- Cover for the upper left thigh of a life-size exhibit figure, indoors. It carries only its own weight and visitors' touches.
- Datum: the axis of the vertical leg tube (48.3 mm) and the joint plane with the lower thigh cover.
- Lower cover: an oval spigot, about 188 mm front to back and 145 mm wide, centred on the tube, stands 10 mm above the plane.
- Hip tab: flat face 25 mm outboard of the axis, with an M4 thread 49 mm behind it and 306 mm up.
- Pelvis cover: its lower edge, seen from the front, runs through these points (outboard / up): −80/154, −52/196, −9/256, 30/308, 58/337.
- The other leg's space begins 102 mm inboard.
- It is slid down the tube from above.
- Six a year, painted white.

This is a doubly curved skin without load, needed six times a year, so a mould would not pay. It is printed in PA12 powder with a 3 mm wall, then filled and painted.

The shell is open at both ends, so it passes down over the tube. Its lower end slips over the spigot with about 0.3 mm of room and is bonded there. The upper edge follows the pelvis line about 1.4 mm away, so that two painted edges do not touch.

One M4 screw ties the top to the hip tab. The tab lies well inside the skin, so a 12 mm boss runs inward from the wall to the tab's face. An 8.5 mm well in it takes the screw head down to a 3 mm floor. The screw then clamps solid plastic against steel and does not pull the skin inward.

CAD program (build123d, mm):

```python
"""Left upper thigh, placed as on the figure: x to the back, y to its right from the middle plane, z up from the deck it stands on.
The leg tube's axis is at x = -4, y = -102 and the joint plane at z = 770. It is drawn as the right thigh (y = 102) and mirrored at the end."""

from functools import cache
from math import copysign, cos, hypot, pi, radians, sin, tan
from build123d import *

Y = Vector(0, 1, 0)
LEFT, RIGHT = -1, 1
SIDES = (LEFT, RIGHT)
WALL, BOND = 3, 0.15  # shell wall, glue line
CLEAR = {2: 2.4, 3: 3.4, 4: 4.5, 5: 5.5, 6: 6.6, 8: 9, 10: 11, 12: 13}
LEG_X = -4
LEG_Y = 102
LEG_D = 48.3
THIGH_SPLIT = 770
KNEE = (-30, 550, 56, 53)
KNEE_Y, KNEE_NECK, THIGH_ARCH = 107, (-70, 36, 40, 640), 82
THIGH_ROWS = [(599, -91, 60, 56, 161, 2.9), (680, -97, 76, 43, 169, 2.6), (750, -101, 90, 29, 176, 2.5), (820, -103, 102, 17, 181, 2.4), (880, -104, 108, 9, 183, 2.4), (930, -104, 116, 1, 182, 2.4),
              (980, -105, 141, -35, 176, 2.4), (1020, -106, 145, -85, 170, 2.4), (1075, -107, 120, -145, 164, 2.5), (1112, -107, 106, -155, 156, 2.6)]
GROIN = [(22, 924, 12), (50, 966, 200), (93, 1026, 200), (132, 1078, 100), (160, 1107), (200, 1140)]  # the seam of pelvis and thigh, seen from the front
THIGH_SCREW = (45, 1076)
HIP_TAB_Y = 127


def spot(point, way):
    """A place on a face; its z points out of the work."""
    return Location(Plane(Vector(point), z_dir=way))


def across(points, y):
    """Places on the face at y, looking away from the middle plane."""
    return [spot((x, y, z), Y * copysign(1, y)) for x, z in points]


def both(points):
    """An outline from its half on the positive side of the first axis."""
    return [*points, *[(-p[0], *p[1:]) for p in reversed(points) if p[0]]]


def outline(points):
    """A face through corners (a, b) or (a, b, radius)."""
    if sum(p[0] * q[1] - q[0] * p[1] for p, q in zip(points, [*points[1:], points[0]])) < 0:
        points = points[::-1]
    runs = []
    for k, p in enumerate(points):
        a, b, c = (Vector(q[0], q[1]) for q in (points[k - 1], p, points[(k + 1) % len(points)]))
        u, v, r = (a - b).normalized(), (c - b).normalized(), p[2] if len(p) > 2 else 0
        half = radians(u.get_angle(v)) / 2
        runs.append((b + u * (r / tan(half)), b + (u + v).normalized() * (r / sin(half) - r), b + v * (r / tan(half))) if r else (b,))
    edges = []
    for run, after in zip(runs, [*runs[1:], runs[0]]):
        edges += [Edge.make_three_point_arc(*run)] if len(run) > 1 else []
        edges += [Edge.make_line(run[-1], after[0])] if (run[-1] - after[0]).length > 1e-6 else []
    return Face(Wire(edges))


def slab(plane, points, start, end):
    """The outline on that plane, drawn out along its normal."""
    return Solid.extrude(plane.offset(start) * outline(points), plane.z_dir * (end - start))


def block(x0, x1, y0, y1, z0, z1, r=0):
    return slab(Plane.XY, [(x0, y0, r), (x1, y0, r), (x1, y1, r), (x0, y1, r)], z0, z1)


def rod(a, b, d):
    return Solid.make_cylinder(d / 2, (Vector(b) - Vector(a)).length, Plane(Vector(a), z_dir=Vector(b) - Vector(a)))


def cut(*shapes):
    add(list(shapes), mode=Mode.SUBTRACT)


def keep(shape):
    add(shape, mode=Mode.INTERSECT)


def common(a, b):
    return Part((a & b).solids())


def along(place, start, end, d):
    """A cylinder on a place's own axis."""
    return rod((place * Pos(0, 0, start)).position, (place * Pos(0, 0, end)).position, d)


def screw_wells(places, size, within, reach=45, floor=3):
    """Bosses from a shell's wall to the faces that it is screwed to, each with a well for the head."""
    for p in places:
        add(common(along(p, -floor, reach, 2 * size + 4), within))
    cut(*[along(p, 0, reach + 20, 2 * size + 0.5) for p in places])
    cut(*[along(p, -floor - 1, 1, CLEAR[size]) for p in places])


def even(rows, count):
    """Rows at even steps, on curves that pass through the given ones and never overshoot them."""
    steps = [hypot(b[0] - a[0], max(abs(v - u) for u, v in zip(a[1:5], b[1:5]))) for a, b in zip(rows, rows[1:])]
    rates = [[(v - u) / h for u, v in zip(a, b)] for a, b, h in zip(rows, rows[1:], steps)]
    slopes = [rates[0], *([2 * p * q / (p + q) if p * q > 0 else 0 for p, q in zip(a, b)] for a, b in zip(rates, rates[1:])), rates[-1]]
    out = []
    for i in range(count):
        s, k = i * sum(steps) / (count - 1), 0
        while k < len(steps) - 1 and s > steps[k]:
            s, k = s - steps[k], k + 1
        t, h = s / steps[k], steps[k]
        out.append([(1 + 2 * t) * (1 - t) ** 2 * a + t * (1 - t) ** 2 * h * p + t * t * (3 - 2 * t) * b + t * t * (t - 1) * h * q for a, b, p, q in zip(rows[k], rows[k + 1], slopes[k], slopes[k + 1])])
    return out


def section(a0, a1, b0, b1, n, count=24):
    """Points round a superellipse."""
    turns = [2 * pi * k / count for k in range(count)]
    reach = [(abs(cos(t)) ** n + abs(sin(t)) ** n) ** (-1 / n) for t in turns]
    return [((a0 + a1) / 2 + (a1 - a0) / 2 * r * cos(t), (b0 + b1) / 2 + (b1 - b0) / 2 * r * sin(t)) for t, r in zip(turns, reach)]


@cache
def lofted(rows, wall, axis, count):
    place = {"z": lambda s, a, b: Vector(a, b, s), "y": lambda s, a, b: Vector(a, s, b), "x": lambda s, a, b: Vector(s, a, b)}[axis]
    grid = [[place(r[0], *p) for p in section(*r[1:])] for r in even(rows, count)]
    way, wires = place(1, 0, 0), []
    for i, ring in enumerate(grid):
        middle, normals = sum(ring, Vector()) / len(ring), []
        for k, p in enumerate(ring):
            normal = (ring[(k + 1) % len(ring)] - ring[k - 1]).cross(grid[min(i + 1, count - 1)][k] - grid[max(i - 1, 0)][k]).normalized()
            normals.append(normal if normal.dot(p - middle) > 0 else -normal)
        rise = sum(v.dot(way) for v in normals) / len(ring)
        flat = [v - way * v.dot(way) for v in normals]
        points = [p - way * (wall * rise) - f * (wall * (1 - rise * v.dot(way)) / f.dot(f)) for p, v, f in zip(ring, normals, flat)]
        wires.append(Wire([Edge.make_spline(points, periodic=True, parameters=list(range(len(ring) + 1)))]))
    return Solid.make_loft(wires)


def skin(rows, wall=0, axis="z", count=22):
    """A smooth solid through the rows; with wall, the same so much further in."""
    return lofted(tuple(rows), wall, axis, count)


def room(rows, axis="z", count=22, start=2, end=2):
    """The hollow of a skin; it runs out through both ends."""
    return skin([(rows[0][0] - start, *rows[0][1:]), *rows[1:-1], (rows[-1][0] + end, *rows[-1][1:])], WALL, axis, count)


THIGH_AT = [p for s in SIDES for p in across([THIGH_SCREW], s * (HIP_TAB_Y + 3))]


def barrel(size, y, more=0):
    x, z, r, half = size
    return rod((x, y - half - more, z), (x, y + half + more, z), 2 * (r + more))


def knee_neck(more=0, foot=KNEE[1]):
    x0, x1, half, top = KNEE_NECK
    return block(x0 - more, x1 + more, -half - more, half + more, foot, top + more, 22 + more)


def groin(gap=0):
    """All that belongs to the pelvis, seen from the front."""
    return slab(Plane.YZ, both([(p[0] + gap, p[1] - gap, *p[2:]) for p in GROIN] + [(200 + gap, 1250)]), -200, 200)


@cache
def thigh():
    arch = (*KNEE[:2], THIGH_ARCH, 90)
    with BuildPart() as p:
        add(skin(THIGH_ROWS))
        cut(common(room(THIGH_ROWS), block(-200, 200, -200, 200, THIGH_ROWS[0][0] + WALL, 1200)) - barrel(arch, KNEE_Y, WALL) - Pos(0, KNEE_Y) * knee_neck(WALL))
        cut(barrel(arch, KNEE_Y), Pos(0, KNEE_Y) * knee_neck(BOND))
        cut(rod((LEG_X, LEG_Y, 600), (LEG_X, LEG_Y, 700), LEG_D + 1))
        cut(groin(1))
    return p.part


@cache
def upper_thigh():
    with BuildPart() as p:
        add(thigh())
        keep(block(-200, 200, -10, 200, THIGH_SPLIT + 0.05, 1200))
        screw_wells(THIGH_AT[1:], 4, skin(THIGH_ROWS, 1.5))
    return p.part


side = LEFT
part = upper_thigh()
side = side

result = part if side == RIGHT else mirror(part, Plane.XZ)
```
